A robot's leg hangs from a servo output that should not take tilting or landing shocks alone. Design a part that backs it up, 800 a year.

Put z 0 on the leg yoke's upper face, on the turning axis. Round the axis stands a metal horn, 20 mm in diameter and 3 mm high. The yoke's face is 31 mm wide. Above, the torso's floor has its underside at z 5.8. Its flat ends 10.7 mm from the axis toward the robot's outer side, and 10.5 mm from it toward the back, where it bends up into a wall. Two screw heads hang from it by 0.6 mm; they are 3.5 mm across and centred 9.9 mm from the axis. The leg turns through 145 degrees, so they travel round above your part.

In normal motion there must be no drag. When the leg tilts by more than about half a degree, or lands with the robot's 13 N or a few times that, your part should bear against the floor. No lubrication; indoor use.

The job is a spacer that almost fills the gap between yoke and floor. It is round, and its length matters most, so I turn it from acetal bar, which slides dry on aluminium. A mould would hold the length less surely and is hard to justify for 800 a year.

The ring is 5.7 mm long, 0.1 mm short of the floor. Toward the front and the robot's middle its end touches about 14.2 mm from the axis, so it bears at 0.1 / 14.2 rad, or 0.4 degrees of tilt. Toward the outer side and the back the floor ends sooner, so there it bears at 0.1 / 10.5 rad, or 0.55 degrees. That gap is small, so the length is held to ±0.02 mm: the ring then runs at least 0.08 mm free, and bears at 0.12 / 10.5 rad, or 0.65 degrees, at the latest. One that is 0.05 mm short would bear toward the outer side and the back only at 0.15 / 10.5 rad, or 0.8 degrees, which is 0.3 later than asked.

The bore is 20.2 mm, and the horn itself keeps the ring central without a fastener. The outside is 29 mm, within the yoke's 31. The screw heads reach out to 11.65 mm from the axis, so the upper part is opened to 23.6 mm, 3.8 mm deep, and they pass inside it.

The upper face left is about 174 mm², of which about 104 mm² lies under the floor, so 13 N gives 0.125 MPa. Both ends are chamfered by 0.3 mm.

The part in OpenSCAD (millimetres):

```openscad
// Thrust ring. Lies on the yoke, round a hip yaw horn. It meets the floor as the servo's output gives, and takes the leg's tilt and a landing off the spline.

$fn = 96;

SHEET = 1.0;
SERVO_CAP = 19.7;
SPAN = 26.5;  // from the servo's origin to the horn's outer face, which lies on the yoke
HORN_D = 20;
LEAD_IN = 0.3;
FLOOR_Z = SPAN - SERVO_CAP - SHEET;  // the floor's underside, over the yoke's face; the servo's cap lies on the floor
RING_PLAY = 0.1;  // under the floor: the ring runs free, and bears when the leg tilts by 0.4 to 0.55 degrees
RING_L = FLOOR_Z - RING_PLAY;
// between hip yoke and floor; the recess clears the servo's screws
RING_D = 29;
RING_BORE = HORN_D + 0.2;
RING_RECESS = [23.6, 3.8];  // diameter, depth

module ring() {
    outer = RING_D / 2;
    bore = RING_BORE / 2;
    recess = RING_RECESS[0] / 2;
    step = RING_L - RING_RECESS[1];

    rotate_extrude()
        polygon([
            [bore + LEAD_IN, 0],
            [outer - LEAD_IN, 0],
            [outer, LEAD_IN],
            [outer, RING_L - LEAD_IN],
            [outer - LEAD_IN, RING_L],
            [recess + LEAD_IN, RING_L],
            [recess, RING_L - LEAD_IN],
            [recess, step],
            [bore, step],
            [bore, LEAD_IN]
        ]);
}

ring();
```
